A cutting gantry carries its operator's console on a welded steel arm. This is the arm's last, upright member.

z = 0 is the centre line of the horizontal member below, a 100 mm square tube that arrives from the rear. Its end is cut at 45 degrees, rising toward the rear. On top, a 160 mm square flange plate has its underside at z = 277, with a 70 mm cable hole on the post's axis. Five cables, up to 10 mm thick, come through the lower tube and must reach that hole without meeting an edge that narrows the way.

The console weighs about 60 kg. An operator may pull or push it with 500 N at z = 1,090. Shop air with dust and spray. Build rate: 20 a year.

The worst moment at the bottom is 500 N x 1.09 m = 545 N m. A 100 x 100 x 5 tube has a section modulus of 54,200 mm3, so the stress is about 10 MPa. Strength is no issue; the joint and the cables choose the section.

With the same outside size as the lower member, both 45 degree cuts meet edge to edge and weld all round. The 90 mm inside leaves the flange's 70 mm hole fully open, so cables pass the corner freely.

The post is sawn from standard S235 tube, mitred at the foot and square at the top, then painted after welding. Its centre line is 277 mm long; the mitre makes the long face 327 mm and the short one 227 mm. It needs no drilling.

CAD program (CadQuery, mm):

```python
"""Arm post, drawn lying down: x runs up the post from the lower member's centre line, and z points to the rear."""

import cadquery as cq

PLATE = 8
CONSOLE_BOTTOM = 785
ARM = 100
ARM_WALL = 5
ARM_Z = 500
ARM_UP = CONSOLE_BOTTOM - PLATE - ARM_Z


def hollow_section(wide, high, wall, length):
    """Cold-formed tube to EN 10219."""
    outer = cq.Workplane("YZ").rect(wide, high).extrude(length).edges("|X").fillet(2 * wall)
    inner = (
        cq.Workplane("YZ")
        .rect(wide - 2 * wall, high - 2 * wall)
        .extrude(length)
        .edges("|X")
        .fillet(wall)
    )
    return outer.cut(inner)


long = ARM_UP

# side view of the post: mitred at the start, square at the end
side = (
    cq.Workplane("XZ")
    .polyline([(-ARM, -ARM), (long, -ARM), (long, ARM), (ARM, ARM)])
    .close()
    .extrude(ARM, both=True)
)

result = (
    hollow_section(ARM, ARM, ARM_WALL, long + 2 * ARM)
    .translate((-ARM, 0, 0))
    .intersect(side)
)
```
